We need the fixed hollow post at the centre of a robot's waist. A gear spins round it at up to 1,300 rpm, and the robot's harness, 35 mm across in a 0.75 mm nylon liner, rises through it.

Heights are from its seat in the base. The seat is a 68 H7 bore, 3 mm deep, with four M4 threads on a 57 mm circle and a 40 mm hole through it. A 44 x 2 O-ring lies in a recess 49.6 across and 1.6 deep, which has no inner wall. Two 45 x 58 x 7 bearings stand at 19 to 26 and 35 to 42, with a spacer between them. A 42 x 62 x 8 lip seal, turning at 39 rpm, runs at 100 to 108. A reducer with a 66 mm bore surrounds the post from 43 to 98, and above 124 the harness bends away to one side.

The gear pushes sideways with about 530 N at height 12. Grease outside, dry inside. 600 a year.

The harness and its liner set the bore at 38 mm, and the bearings set the outside at 45, so the wall is 3.5 mm. The side load acts only about 10 mm below the lower bearing, which this wall carries easily. I turn the part from C45 tube, since it is round throughout and the seal needs a track that can be hardened.

The flange is 4 mm thick and ground to 67.98 mm, because its fit in the 68 bore sets the gear's centre distance. A 44 mm lip, 1.4 mm deep under it, gives the O-ring its missing inner wall. A shoulder of 48.5 mm stops the lower bearing at 19, and a circlip groove at 42 holds the upper one.

Above that the post steps down to 42 mm, so the bearings pass over the seal track without scratching it. The track is induction hardened and ground. The top tapers by 1.5 mm over 4 mm to lead the lip on. It ends at 116, below the harness's bend.

The part in build123d (millimetres):

```python
"""J1 spindle."""

import math
from collections import namedtuple
from build123d import *

Land = namedtuple("Land", "name low high top floor corner", defaults=[25])
Seat = namedtuple("Seat", "name at d top floor cored fit lead", defaults=[0, False, True])
Drilled = namedtuple("Drilled", "name at d top depth kind", defaults=["drill"])
Tapped = namedtuple("Tapped", "name at d top depth")
Track = namedtuple("Track", "name at r start end width top floor")
Rim = namedtuple("Rim", "name level along", defaults=[None])  # the edge round a face, which a chamfer mill breaks: all of it, or along one land
Mouth = namedtuple("Mouth", "name at d level")  # the far edge of a through hole, which a dovetail cutter breaks from inside it
Turned = namedtuple("Turned", "start outside inside lead nose", defaults=[(), 0.5, None])
Bearing = namedtuple("Bearing", "name bore d width grams")


def polar(r, angle, about=(0, 0)):
    return about[0] + r * math.cos(math.radians(angle)), about[1] + r * math.sin(math.radians(angle))


def ring(pcd, count, start=0, about=(0, 0)):
    return [polar(pcd / 2, start + 360 * k / count, about) for k in range(count)]


def oblong(u0, u1, v0, v1, r):
    """The corner circles of a rounded rectangle, counter-clockwise."""
    return [(u0 + r, v0 + r, r), (u1 - r, v0 + r, r), (u1 - r, v1 - r, r), (u0 + r, v1 - r, r)]


DRILL_POINT = 140
LEAD_IN = 0.5
EDGE_BREAK = 0.4
PITCH = {2.5: 0.45, 3: 0.5, 4: 0.7, 5: 0.8, 6: 1, 8: 1.25, 10: 1.5, 12: 1.75}
TAP_DRILL = {2.5: 2.05, 3: 2.5, 4: 3.3, 5: 4.2, 6: 5, 8: 6.8, 10: 8.5}
CLEAR = {2.5: 2.9, 3: 3.4, 4: 4.5, 5: 5.5, 6: 6.6, 8: 9, 10: 11, 12: 14}
SLIP = 0.04
TIGHT = 0.012
WAIST_SEAL = (42, 62, 8)
SPINDLE_O_RING = 44
B6809 = Bearing("6809", 45, 58, 7, 40)
SPINDLE_Z, WHEEL_Z, GEAR_BEARINGS = 164, 170, (13, 29)
SPINDLE_SCREWS = ring(57, 4, 45)
SPINDLE = Turned(-1.4, [(SPINDLE_O_RING, 0), (68 - SLIP / 2, 4), (48.5, WHEEL_Z + GEAR_BEARINGS[0] - SPINDLE_Z), (B6809.bore + TIGHT, 47), (WAIST_SEAL[0], 116)], [(38, 116)], 0.3, (1.5, 4))
CIRCLIP_Z, CIRCLIP_T, CIRCLIP_GROOVE = 42, 1.75, 42.5  # DIN 471 for a 45 shaft
SPINDLE_CUTS = {"-Z": [Drilled("screws", SPINDLE_SCREWS, CLEAR[4], 0, 5)]}
SIDES = {"+Z": Plane.XY, "-Z": Plane((0, 0, 0), (1, 0, 0), (0, 0, -1)), "-Y": Plane.XZ, "+Y": Plane((0, 0, 0), (1, 0, 0), (0, 1, 0)),
         "+X": Plane.YZ, "-X": Plane((0, 0, 0), (0, 1, 0), (-1, 0, 0))}


def slope(angle):
    return math.tan(math.radians(angle))


def point(side, at, level):
    return Vector({"X": (level, *at), "Y": (at[0], level, at[1]), "Z": (*at, level)}[side[1]])


def spot(side, at, level, turn=0):
    """A place on a face that looks toward that side, with z out of the face."""
    return Pos(point(side, at, level)) * SIDES[side].location * Rot(0, 0, turn)


def band(circles, inset=0):
    """The face inside a band laid counter-clockwise round circles (x, y, r); a negative radius is a hollow."""
    rings = [(Vector(x, y), r - inset) for x, y, r in circles]
    pairs = list(zip(rings, rings[1:] + rings[:1]))
    ways = [math.atan2((b - a).Y, (b - a).X) - math.acos((ra - rb) / (b - a).length) for (a, ra), (b, rb) in pairs]
    lines = []
    for k, ((a, ra), (b, rb)) in enumerate(pairs):
        sweep_angle = (ways[k] - ways[k - 1]) % math.tau - math.tau * (ra < 0)
        first, middle, last = (Vector(math.cos(t), math.sin(t)) for t in (ways[k - 1], ways[k - 1] + sweep_angle / 2, ways[k]))
        lines += [Edge.make_three_point_arc(a + first * ra, a + middle * ra, a + last * ra), Edge.make_line(a + last * ra, b + last * rb)]
    return Face(Wire(lines))


def spun(corners, place=Location()):
    """A solid about z through corners (r, z), or (r, z, radius) where one is rounded."""
    with BuildPart() as solid:
        with BuildSketch(Plane.XZ) as half:
            with BuildLine():
                Polyline(*[c[:2] for c in corners], close=True)
            make_face()
            for r, z, radius in (c for c in corners if len(c) == 3):
                fillet(half.vertices().sort_by_distance((r, z, 0))[0], radius)
        revolve(axis=Axis.Z)
    return place * solid.part


def stairs(start, steps, lead, inward, nose=None):
    """The corners (r, z) along the outside or inside of a turned piece, with a lead-in on each edge."""
    way, corners = (-1 if inward else 1), []
    for k, (d, end) in enumerate(steps):
        drops = [way * (d - steps[n][0]) / 2 if 0 <= n < len(steps) else 2 * lead for n in (k - 1, k + 1)]
        first, last = (min(lead, max(drop, 0) / 2) for drop in drops)
        corners += [(d / 2 - way * first, start)] * bool(first) + [(d / 2, start + first), (d / 2, end - last)] + [(d / 2 - way * last, end)] * bool(last)
        start = end
    if nose and not inward:
        corners[-2:] = (d / 2, end - nose[1]), (d / 2 - nose[0], end)
    return corners


def turned(t):
    inside = stairs(t.start, t.inside, t.lead, True) or [(0, t.start), (0, t.outside[-1][1])]
    return spun(stairs(t.start, t.outside, t.lead, False, t.nose) + inside[::-1])


def drill_depth(hole):
    """How deep the drill's full diameter goes under a tap or reamer."""
    return hole.depth + (2 * PITCH[hole.d] if isinstance(hole, Tapped) else 1 if hole.kind == "ream" else 0)


def drill_size(hole):
    return TAP_DRILL[hole.d] if isinstance(hole, Tapped) else hole.d - 0.2 * (hole.kind == "ream")


def swept(side, cut):
    """The solids that one machined feature takes away."""
    if isinstance(cut, (Land, Track)):
        with BuildPart() as room:
            with BuildSketch({"X": Plane.YZ.offset(cut.floor), "Y": Plane.XZ.offset(-cut.floor), "Z": Plane.XY.offset(cut.floor)}[side[1]]):
                if isinstance(cut, Land):
                    add(band(oblong(cut.low[0], cut.high[0], cut.low[1], cut.high[1], cut.corner)))
                elif cut.end - cut.start < 360:
                    SlotArc(Edge.make_three_point_arc(*[polar(cut.r, a, cut.at) for a in (cut.start, (cut.start + cut.end) / 2, cut.end)]), cut.width)
                else:
                    with Locations(cut.at):
                        Circle(cut.r + cut.width / 2)
                        Circle(cut.r - cut.width / 2, mode=Mode.SUBTRACT)
            extrude(amount=abs(cut.top - cut.floor) + 0.5, dir=SIDES[side].z_dir)
        return [room.part]
    r = cut.d / 2
    if isinstance(cut, Mouth):
        return [spun([(0, 2 * EDGE_BREAK), (r - EDGE_BREAK, 2 * EDGE_BREAK), (r + 2 * EDGE_BREAK, -EDGE_BREAK), (0, -EDGE_BREAK)], spot(side, at, cut.level)) for at in cut.at]
    if isinstance(cut, Seat):
        mouth = [(r + LEAD_IN + 0.2, 0.2), (r, -LEAD_IN)] if cut.fit and cut.lead else [(r, 0.2)]
        corners = [*mouth, (r, -abs(cut.top - cut.floor)), (0, -abs(cut.top - cut.floor))]
    elif getattr(cut, "kind", "") == "flat":
        corners = [(r, 0.2), (r, -cut.depth), (0, -cut.depth)]
    else:
        core, deep = drill_size(cut) / 2, drill_depth(cut)
        corners = [(r, 0.2)] + [(r, -cut.depth), (core, -cut.depth)] * (core < r) + [(core, -deep), (0, -deep - core / slope(DRILL_POINT / 2))]
    tool = spun([(0, 0.2), *corners])
    return [spot(side, at, cut.top) * tool for at in cut.at]


def rim_of(all_faces, side, rim):
    """The edges at the rim's level: those that its land leaves, or those round the largest flat face."""
    plane = Plane(spot(side, (0, 0), rim.level))
    if rim.along:
        land, = swept(side, rim.along)
        return [edge for edge in all_faces.edges() if plane.contains(edge @ 0.5, 0.05) and land.distance_to(edge @ 0.5) < 0.01]
    return max((f for f in all_faces.filter_by(plane) if plane.contains(f.center(), 0.01)), key=lambda f: f.area).outer_wire().edges()


def machine(cuts):
    """Cuts the listed features from the piece being built, one after the other: faces and seats, then the rims, then the holes."""
    def listed(*kinds):
        return [(side, cut) for side in cuts for cut in cuts[side] if isinstance(cut, kinds)]

    for side, cut in listed(Land, Seat, Track):
        add(swept(side, cut), mode=Mode.SUBTRACT, clean=False)
    if rims := [edge for side, cut in listed(Rim) for edge in rim_of(faces(), side, cut)]:
        chamfer(list(dict.fromkeys(rims)), EDGE_BREAK)
    for side, cut in listed(Drilled, Tapped, Mouth):
        add(swept(side, cut), mode=Mode.SUBTRACT, clean=False)


with BuildPart() as spindle:
    add(turned(SPINDLE))
    with BuildSketch(Plane.XY.offset(CIRCLIP_Z)):
        Circle(B6809.bore)
        Circle(CIRCLIP_GROOVE / 2, mode=Mode.SUBTRACT)
    extrude(amount=CIRCLIP_T + 0.1, mode=Mode.SUBTRACT)
    machine(SPINDLE_CUTS)

result = spindle.part
```
